We need the lower half of the clamp that joins a spraying drone's two front arms to its body. Datum: midway between the arm tubes' inner ends, on the split plane; x right, y forward.

- Arm tubes: 54 mm, 5 mm wall, axes in the split plane, ends at x ±195, y 0, heading 42° forward of x. Each has a 10.1 mm hole top and bottom, 30 mm from its end.
- Body beams: 32 wide, 62 high, centred on the plane at x ±200, running back from y -64. Each has four M5 threads top and bottom, on a 16 mm square centred at y -82.
- Leg fittings: underneath, 36 mm below the plane, centred at x ±209.5, y -24.5. Each has four M5 screws on 32 x 58 mm, the 32 side turned 32° forward of outward.
- Nose tray: M4 screws at x ±168, y -42 and -88.
- Arm cables drop out near x ±128, y -63.

Each arm lifts 680 N, 846 mm from its tube's end. Chemicals and washing. 20,000 a year.

The arm's lift levers the tube's end down into this half, and cables need room inside. That suggests an open shell with local saddles. At 20,000 a year I die cast it in A380, with a 3 mm roof and walls of 2.6 to 3 mm.

Saddles stand 8 and 52 mm from each tube's end. The inner one is pushed down with 680 x (846 - 52) / 44 = 12.3 kN, and at the outer one the tube lifts the other half with 680 x (846 - 8) / 44 = 13.0 kN. Two M6 screws beside each saddle hold that: up to 6.5 kN each, or 322 MPa on 20.1 mm². Their threads are 16 mm long in the casting. A 4 mm rib ties the inner saddle to the side wall.

Each half stops 0.25 mm short of the split plane and its bores are 0.05 mm shallow, so the screws nip the tube before the halves meet. A cast 10 mm peg enters the tube's hole and stops it turning or pulling out.

Pads inside meet the beams at 31 mm. Bosses behind the outer face take the leg and tray threads. Two 58 x 56 mm windows let the cables down.

The model, in CadQuery:

```python
"""Front lower yoke. Half of a yoke, open toward z = 0 and drawn upside down: z points down, x left. The two halves clamp the stubs and the side beams, and the wiring runs between them."""

import math
import cadquery as cq

PITCH = {4: 0.7, 5: 0.8, 6: 1.0}
CLEAR = {5: 5.5}
UP, DOWN, SIDES = 1, -1, (1, -1)


def cos(a):
    return math.cos(math.radians(a))


def sin(a):
    return math.sin(math.radians(a))


def tan(a):
    return math.tan(math.radians(a))


def four(x, y):
    return [(x, y), (-x, y), (-x, -y), (x, -y)]


def both(half):
    """An outline from its right half."""
    return [*half, *((-p[0], *p[1:]) for p in reversed(half) if p[0])]


ARM_D = 54
BUTT_BORE = 44
PEG_AT = 30
PEG_D = 10
NIP = 0.05
DECK = cq.Plane(origin=(0, 60, 698), xDir=(1, 0, 0), normal=(0, sin(2.4), cos(2.4)))
MOTOR_XY, ROOT_X = 824, 195
HEADING = 42
ROOT_Y = MOTOR_XY - (MOTOR_XY - ROOT_X) * tan(HEADING)
YOKE = cq.Plane(origin=DECK.toWorldCoords((0, ROOT_Y, 0)), xDir=DECK.xDir, normal=DECK.zDir)
YOKE_H, YOKE_WALL, YOKE_SLIT, YOKE_BACK, YOKE_BAR, YOKE_SIDE, LIMB_W, LIMB_L = 36, 3, 0.25, -100, -62, 246, 86, 70
SADDLES, SADDLE_BOLT, BAR_BOLT = (8, 52), 35, (40, -81)
TIE_T, TIE_FROM, TIE_ANGLE = 4, (4.5, -39), 30  # a rib ties the outboard end of each inner saddle to the side wall
BEAM_X = 200
BEAM_W = 32
BEAM_H = 62
BEAM_SCREWS = [(x, y - 82) for x, y in four(8, 8)]  # four M5 in each flange, at each end
CABLE_WINDOW = (128, -63, 58, 56)  # in the lower front yoke: x, y, width, depth
TRAY_EARS = [(168, -88), (168, -42)]  # on the front yoke
SKID_X = 366
SKID_LEAN = 0.24
CROSSBAR = (322, 374)  # y, z
LEG_RAKE = -0.11  # y for each mm of height
FLANGE_SCREWS = four(16, 29)

LEG_WAY = cq.Vector(-SKID_LEAN, LEG_RAKE, 1).normalized()
TEE_AT = cq.Vector(SKID_X - SKID_LEAN * CROSSBAR[1], *CROSSBAR)
UNDERSIDE = DECK.toWorldCoords((0, 0, -YOKE_H))
LEG_TOP = TEE_AT + LEG_WAY * ((UNDERSIDE - TEE_AT).dot(DECK.zDir) / LEG_WAY.dot(DECK.zDir))
LEG_BOLT_WAY = DECK.zDir.cross(LEG_WAY).normalized()


def prism(sketch, z0, z1, draft=0, edge=0):
    """The sketch at z0, drawn out to z1; it narrows by the draft, and its far edge is rounded."""
    solid = sketch.extrude(abs(z1 - z0), taper=draft)
    if edge:
        solid = solid.faces(">Z").edges().fillet(edge)
    return (solid if z1 > z0 else solid.mirror("XY")).translate((0, 0, z0))


def outlined(wire):
    return cq.Workplane("XY").add(wire).toPending()


def discs(d, points):
    return cq.Workplane("XY").pushPoints(points).circle(d / 2)


def drill(points, z, along, d, depth, tap=0, thread=0, sink=0):
    """Drilled, tapped and countersunk holes, with the drill's point."""
    r, mouth = d / 2, (tap or d) / 2
    side = [(sink / 2, -1), (sink / 2, 0), (mouth, sink / 2 - mouth)] if sink else [(mouth, -1)]
    side += [(mouth, thread), (r, thread)] if tap else []
    profile = [(0, -1), *side, (r, depth), (0, depth + r / tan(59))]
    bit = (
        cq.Workplane("XZ")
        .polyline([(x, along * y) for x, y in profile])
        .close()
        .revolve(360, (0, 0, 0), (0, 1, 0))
        .rotate((0, 0, 0), (0, 0, 1), 11)
        .val()
    )
    return cq.Workplane("XY", origin=(0, 0, z)).pushPoints(points).eachpoint(lambda loc: bit.moved(loc), True)


def tapped(points, z, along, m, thread, depth):
    return drill(points, z, along, round(m - PITCH[m], 1), depth, m, thread)


def on_limb(along, across):
    h = HEADING
    return ROOT_X + along * cos(h) - across * sin(h), along * sin(h) + across * cos(h)


def limb():
    return cq.Workplane(cq.Plane(origin=(ROOT_X, 0, 0), xDir=(cos(HEADING), sin(HEADING), 0), normal=(0, 0, 1)))


def yoke_plan():
    h, w = HEADING, LIMB_W / 2
    points = both([(YOKE_SIDE, YOKE_BACK), on_limb((YOKE_SIDE - ROOT_X - w * sin(h)) / cos(h), -w), on_limb(LIMB_L, -w), on_limb(LIMB_L, w),
                   on_limb((YOKE_BAR - w * cos(h)) / sin(h), w)])
    crotch = cq.selectors.BoxSelector((-ROOT_X, YOKE_BAR - 1, -1), (ROOT_X, YOKE_BAR + 1, 1))
    sketch = (
        cq.Sketch()
        .polygon([*points, points[0]])
        .vertices(-crotch)
        .fillet(7)
        .reset()
        .vertices(crotch)
        .fillet(20)
        .reset()
    )
    return sketch.faces().val().outerWire()


def saddle_tie():
    (x, y), wall = on_limb(*TIE_FROM), YOKE_SIDE - YOKE_WALL
    return (
        cq.Workplane("XY")
        .pushPoints([((x + wall) / 2, y - (wall - x) * tan(TIE_ANGLE) / 2)])
        .slot2D((wall - x) / cos(TIE_ANGLE) + TIE_T, TIE_T, -TIE_ANGLE)
    )


def leg_screws():
    """The screws of the leg sockets, on the yoke's outer face."""
    # The face of a leg socket on its yoke: z down, x the way the leg leans.
    flange = cq.Plane(origin=LEG_TOP, xDir=DECK.zDir.cross(LEG_BOLT_WAY), normal=-DECK.zDir)
    return both([YOKE.toLocalCoords(flange.toWorldCoords((x, y, 0))).toTuple()[:2] for x, y in FLANGE_SCREWS])


plan, roof, pegs = yoke_plan(), YOKE_H - YOKE_WALL, both([on_limb(PEG_AT, 0)])
bar_bolts = both([BAR_BOLT])
yoke_bolts = both([*(on_limb(s, v * SADDLE_BOLT) for s in SADDLES for v in SIDES), BAR_BOLT])
beams = [(s * BEAM_X, YOKE_BACK) for s in SIDES]
yoke_fixings = {5: leg_screws(), 4: both(TRAY_EARS)}  # thread: places

# shell
yoke = prism(outlined(plan), YOKE_SLIT, YOKE_H, 1, 3)
yoke = yoke.cut(prism(outlined(plan.offset2D(-(YOKE_WALL - 0.4))[0]), YOKE_SLIT, roof, 1.7, 1.5))

# saddles, ribs and bosses
saddles = limb().pushPoints([(s, 0) for s in SADDLES]).rect(6.4, LIMB_W - 3)
yoke = yoke.union(prism(saddles, roof, YOKE_SLIT, 1.2).mirror("YZ", union=True))
yoke = yoke.union(prism(saddle_tie(), roof, YOKE_SLIT, 1.2).mirror("YZ", union=True))
yoke = yoke.union(prism(discs(PEG_D + 4, pegs), roof, ARM_D / 2 - 3, 3))
bar_ribs = cq.Workplane("XY").pushPoints(bar_bolts).rect(3.6, YOKE_BAR - YOKE_BACK - 3)
yoke = yoke.union(prism(bar_ribs, roof, YOKE_SLIT, 1.2))
yoke = yoke.union(prism(discs(13, bar_bolts), roof, YOKE_SLIT, 1))
bosses = (
    limb()
    .pushPoints([(s, w * (SADDLE_BOLT + 0.6)) for s in SADDLES for w in SIDES])
    .rect(11.2 - 2, 12.4 - 2)
    .offset2D(1)
)
yoke = yoke.union(prism(bosses, roof, YOKE_SLIT, 0.8).mirror("YZ", union=True))

# cored bolt holes
yoke = yoke.cut(prism(discs(4.6, yoke_bolts), YOKE_SLIT, 18, 1.5))
yoke = yoke.cut(prism(discs(4.6, yoke_bolts), YOKE_H, 21, 1.5))

# seats of the beams and of what is screwed on the outer face
beam_pads = cq.Workplane("XY").pushPoints([(x, y + 18) for x, y in beams]).rect(30 - 6, 33 - 6).offset2D(3)
yoke = yoke.union(prism(beam_pads, roof, BEAM_H / 2, 5))
for m, places in yoke_fixings.items():
    yoke = yoke.union(prism(discs(2 * m, places), roof, ARM_D / 2 + 0.5, 3))
yoke = yoke.cut(prism(cq.Workplane("XY").pushPoints(beams).rect(BEAM_W + 2, 12), 0, BEAM_H / 2, 1.5))

# arms and their pegs
arm = (
    cq.Workplane(cq.Plane(origin=(ROOT_X, 0, -NIP), xDir=(0, 0, -1), normal=(cos(HEADING), sin(HEADING), 0)))
    .circle(ARM_D / 2)
    .extrude(LIMB_L + 5)
)
yoke = yoke.cut(arm).cut(arm.mirror("YZ"))
yoke = yoke.union(prism(discs(PEG_D, pegs), ARM_D / 2 + 0.5, BUTT_BORE / 2, 1.5, 1))
yoke = yoke.cut(prism(discs(4.6, pegs), BUTT_BORE / 2, roof, 1.5))

# cable windows
windows = (
    cq.Workplane("XY")
    .pushPoints(both([CABLE_WINDOW[:2]]))
    .rect(CABLE_WINDOW[2] - 28, CABLE_WINDOW[3] - 28)
    .offset2D(14)
)
yoke = yoke.cut(prism(windows, YOKE_H, roof, 5))

# machined holes
yoke = yoke.cut(tapped(yoke_bolts, YOKE_SLIT, UP, 6, 16, 22))
beam_screws = [(s * BEAM_X + x, y) for s in SIDES for x, y in BEAM_SCREWS]
yoke = yoke.cut(drill(beam_screws, YOKE_H, DOWN, CLEAR[5], 6, sink=11.2))
for m, places in yoke_fixings.items():
    yoke = yoke.cut(tapped(places, YOKE_H, DOWN, m, 10, 11.5))

result = yoke
```
